This part joins a 2.3 kg gas regulator to the cylinder valve, carries its weight and leads in gas at 15 MPa, possibly oxygen, through a 7 x 8 mm sintered filter that it must hold. At the regulator it meets an M16 x 1.5 port, 19 mm deep from the port's face, with a 10 x 14 x 1 mm copper ring on the floor and no thread in the last 2.25 mm; at the other end it seals in the valve's conical seat, drawn in by a loose G5/8 nut 32 mm long whose 4 mm back wall has a 16.5 mm hole and whose inside is 21 mm across. The tip must lie 8.5 mm inside the nut's open end, a hard pull on the regulator's handle bends the part with 20 N·m, and 5,000 a year are needed.

The nut goes on from the regulator's end, over the 16 mm shank, and pulls on a 20 mm collar. The collar's 100 mm² carry 3.8 kN of gas force (15 MPa on the 18 mm nose) at 38 MPa. The tip stands 19.5 mm ahead of the collar's back, which gives the 8.5 mm inside the nut. Its 5 mm radius finds a sealing line in the cone even if the two are slightly out of line.

At the other end a plain 14 mm pilot, 2.5 mm long, passes the unthreaded end of the port and presses on the copper ring. Two flats, 14 mm apart and 10 mm long, take the spanner.

The gas bore is 5 mm. Even a plain 14 mm bar with that bore would see only 75 MPa from 20 N·m. The filter sits in a 6.94 mm bore, where the gas presses it onto a shoulder.

All of it is turned from brass C360 bar, with only the flats milled. It is then degreased for oxygen, before the clean filter is pressed in: cutting oil left in the bore can ignite in oxygen at 15 MPa.

The part in OpenSCAD (millimetres):

```openscad
/*
Inlet stem. Its round nose seals in the cone of the G5/8 cylinder valve.

z runs from the plain end, which lies 18 mm inside the port's face, to the nose.
*/

$fn = 96;

STEM_D = 16;  // M16 x 1.5
STEM_PITCH = 1.5;
GAS_D = 5;
PILOT_L = 2.5;
FLATS_Z = 31;
FLATS_L = 10;
FLATS_AF = 14;
NIPPLE_D = 20;
NIPPLE_Z = 46.5;
STEM_L = 66;
FILTER_D = 7;
FILTER_L = 8;
FILTER_BORE = FILTER_D - 0.06;  // the gas presses the filter onto its shoulder
FILTER_Z = STEM_L - FILTER_L - 1;

nose = NIPPLE_D - 2;
nose_r = 5;
pilot = STEM_D - 2;

// Half section about z
module stem() {
    rotate_extrude()
        polygon([
            [GAS_D / 2, 0],
            [pilot / 2, 0],
            [pilot / 2, PILOT_L],
            [STEM_D / 2, PILOT_L + STEM_PITCH],
            [STEM_D / 2, NIPPLE_Z],
            [NIPPLE_D / 2, NIPPLE_Z],
            [NIPPLE_D / 2, NIPPLE_Z + 5],
            [nose / 2, NIPPLE_Z + 6],
            for (a = [0 : 360 / $fn : 90])
                [nose / 2 - nose_r + nose_r * cos(a), STEM_L - nose_r + nose_r * sin(a)],
            [FILTER_BORE / 2 + 0.3, STEM_L],
            [FILTER_BORE / 2, STEM_L - 0.3],
            [FILTER_BORE / 2, FILTER_Z],
            [GAS_D / 2, FILTER_Z]
        ]);
}

module flats() {
    for (side = [1, -1])
        translate([0, side * (FLATS_AF / 2 + 1), FLATS_Z])
            cube([STEM_D, 2, FLATS_L], center = true);
}

difference() {
    stem();
    flats();
}
```
